One finger shaft in the robot pianist carries fewer fingers than it has room for. Fill the empty stretch, so that the fingers can't wander along the shaft and miss their keys.

The shaft is 8 mm stainless steel. The free length, from the last finger's acetal hub to the aluminium end plate, is 70.7 mm with every finger in its right place. The hubs are already spaced 0.1 mm apart and must go on turning freely, a few degrees at a time, up to five times a second. An aluminium bar runs parallel to the shaft, its face 11 mm from the shaft's axis.

Side forces are only what a finger's sideways drift produces, a newton or so. The piece is threaded on by hand together with the fingers. It runs dry, indoors. Ten a year.

The last finger rubs against this piece without oil, so I make it from acetal rod, faced to length and drilled from both ends.

Length is the size that matters. At 70.4 mm it leaves 0.3 mm in the 70.7 mm space: enough that the hubs never bind, and far too little for a finger to leave its key.

The bore is 8.1 mm, a loose fit on the 8 mm shaft, with a lead-in at both ends so that it threads on easily either way round. The outside is 12 mm. That leaves a 2 mm wall, which gives the hub a proper face to run against, and 5 mm to the bar beside it.

The model, in CadQuery:

```python
"""Shaft spacer."""

import cadquery as cq

KEY_PITCH = 23.5
LEAD_IN = 0.4
SHAFT_HOLE = 8.1
HUB_PLAY = 0.1
SPACER_D = 12

SPACER_L = 3 * KEY_PITCH - HUB_PLAY

spacer = (
    cq.Workplane("XY")
    .circle(SPACER_D / 2)
    .circle(SHAFT_HOLE / 2)
    .extrude(SPACER_L)
)

# A bore that takes another piece, with a lead-in at its mouth.
spacer = (
    spacer.faces("<Z or >Z")
    .edges(cq.selectors.RadiusNthSelector(0))
    .chamfer(LEAD_IN)
)

result = spacer
```
